- Guides an acetal slider, 14.8 wide and 13.8 high, at the inner end of an autopilot's push rod, and keeps it from turning. Stroke 240 mm; about 0.57 N m and up to 130 N downward.
- Datum: a stop face at the rear, on the rod's axis. Bores of 28.2 mm hold the liner from 0 to 51 mm and from 253 to 258 mm.
- An M5 screw enters from below at 37 mm, reaching to 12 mm from the axis.
- Left, seen from the front: microswitches 13 × 6 × 5.3 mm, centred at 7 and 251.5 mm, plunger faces 7.6 mm off the axis. Each has two M2 screws, 8.5 mm apart, 10.6 mm off it. The rear one's wires run forward in a 4 mm sleeve.
- Below: a circuit board 11 mm under the axis, from 145 to 195 mm.
- Right: a gear at 258.7 mm, reaching within 11.4 mm of the axis.
- Up to 60 °C, salt air. 300 a year.

Acetal doesn't rust. Against an acetal slider it wants a little grease, but the pressure is low and the pace slow. Ground 28 mm rod fits both bores as bought. I saw it to 258 mm and mill the rest.

The trough is 15 mm wide with its floor 7 mm below the axis, a close fit round the slider. It is open on top, so the switches and their screws go in from there. Notches at both ends take the switches.

Warmth is the main trap. Over 40 degrees the liner grows 258 × 0.00011 × 40 = 1.1 mm. The stop face and the M5 screw hold it at the tail, so nearly all of that goes forward, toward the gear. I therefore end the right-hand wall 1.5 mm short.

The board would foul a full round, so a flat underneath, 9 mm from the axis, clears it by 2 mm. The wires' sleeve snaps into a T-slot outside the left wall, with 2.1 mm of acetal between it and the slider.

The model, in CadQuery:

```python
"""Liner. A trough, open upward, with a notch for a limit switch at each end and a T-slot for the rear one's wires.

z runs forward from the stop face along the rod's axis, y up and x to the right, seen from the front.
The constants that end in _X, and LIMITS, count from a point 127 mm ahead of the stop face.
"""

import cadquery as cq

PAD_X = 157
TUBE_X = -110
TUBE_SCREW_X, TUBE_HOLE = -90, 5.2
PLUG_FLOOR = -17
GEAR_PLATE_T = 8
GEAR_PLATE_X = PAD_X - GEAR_PLATE_T
PILLAR_L = 18
MOTOR_PLATE_T = 5
MOTOR_X = GEAR_PLATE_X - PILLAR_L - MOTOR_PLATE_T
STROKE = 240
ROD_X = 119
SLIDER_RAMP = 3
LINER_D, LINER_GROOVE, LINER_FLOOR, LINER_FLAT = 28, 15, 7, 7.5  # the slider bears on the groove's floor, which takes the downward load
LINER_RELIEF, LINER_RELIEF_L = 9, 56  # a flat underneath clears the board
LINER_SETBACK = 1.5  # the wall that faces the gear ends short, since the liner grows with warmth and damp
WAY_W, WAY_H, WAY_MOUTH, WAY_FLOOR = 6, 3, 3.2, 9.6  # a sleeve with the rear limit switch's wires snaps into a T-slot outside the trough
WAY_ENTRY_X = 10
WAY_ENTRY_D = 8
LINER_X = TUBE_X + PLUG_FLOOR
LINER_L = MOTOR_X + MOTOR_PLATE_T - LINER_X
LIMIT_L = 13
LIMIT_T = 5.3
LIMIT_PLUNGER_AT = 2
LIMIT_HOLE_Y = -10.6
LIMIT_HOLE_PITCH = 8.5
LIMITS = [ROD_X - STROKE + SLIDER_RAMP - LIMIT_PLUNGER_AT, LINER_X + LINER_L - LIMIT_L / 2]
BOARD_X = 43

LINER_HOLES = [(LIMIT_HOLE_Y, x - LINER_X + side * LIMIT_HOLE_PITCH / 2) for x in LIMITS for side in (-1, 1)]
LINER_KEY_Z, LINER_RELIEF_Z, NOTCH_L = TUBE_SCREW_X - LINER_X, BOARD_X - LINER_X, LIMIT_L + 1
WAY_START, WAY_ENTRY = NOTCH_L + WAY_W / 4, WAY_ENTRY_X - LINER_X

flat = cq.Workplane("XY").box(LINER_D, LINER_D, LINER_L, centered=(True, False, False)).translate((0, LINER_FLAT, 0))
groove = cq.Workplane("XY").box(LINER_GROOVE, LINER_D, LINER_L, centered=(True, False, False)).translate((0, -LINER_FLOOR, 0))
liner = cq.Workplane("XY").circle(LINER_D / 2).extrude(LINER_L).cut(flat).cut(groove)

notch = cq.Workplane("XY").box(LINER_D, LINER_D, NOTCH_L, centered=False)
for z in (0, LINER_L - NOTCH_L):
    liner = liner.cut(notch.translate((-LINER_D, -LIMIT_T / 2, z)))

setback = cq.Workplane("XY").box(LINER_D, LINER_D, LINER_SETBACK, centered=False)
liner = liner.cut(setback.translate((0, -LINER_FLOOR, LINER_L - LINER_SETBACK)))

relief = cq.Workplane("XY").box(LINER_D, LINER_D, LINER_RELIEF_L)
liner = liner.cut(relief.translate((0, -LINER_RELIEF - LINER_D / 2, LINER_RELIEF_Z)))

way_plane = cq.Plane(origin=(-WAY_FLOOR, 0, 0), xDir=(0, 0, 1), normal=(-1, 0, 0))
for start, width, height in ((WAY_START, WAY_W, WAY_H), (NOTCH_L, WAY_MOUTH, LINER_D)):
    liner = liner.cut(
        cq.Workplane(way_plane)
        .center((start + WAY_ENTRY) / 2, 0)
        .slot2D(WAY_ENTRY - start + width, width)
        .extrude(height)
    )
liner = liner.cut(cq.Workplane(way_plane).center(WAY_ENTRY, 0).circle(WAY_ENTRY_D / 2).extrude(LINER_D))

liner = liner.cut(cq.Workplane("XZ").pushPoints(LINER_HOLES).circle(1).extrude(LINER_D))
liner = liner.cut(cq.Workplane("XZ").center(0, LINER_KEY_Z).circle(TUBE_HOLE / 2).extrude(LINER_D))

result = liner
```
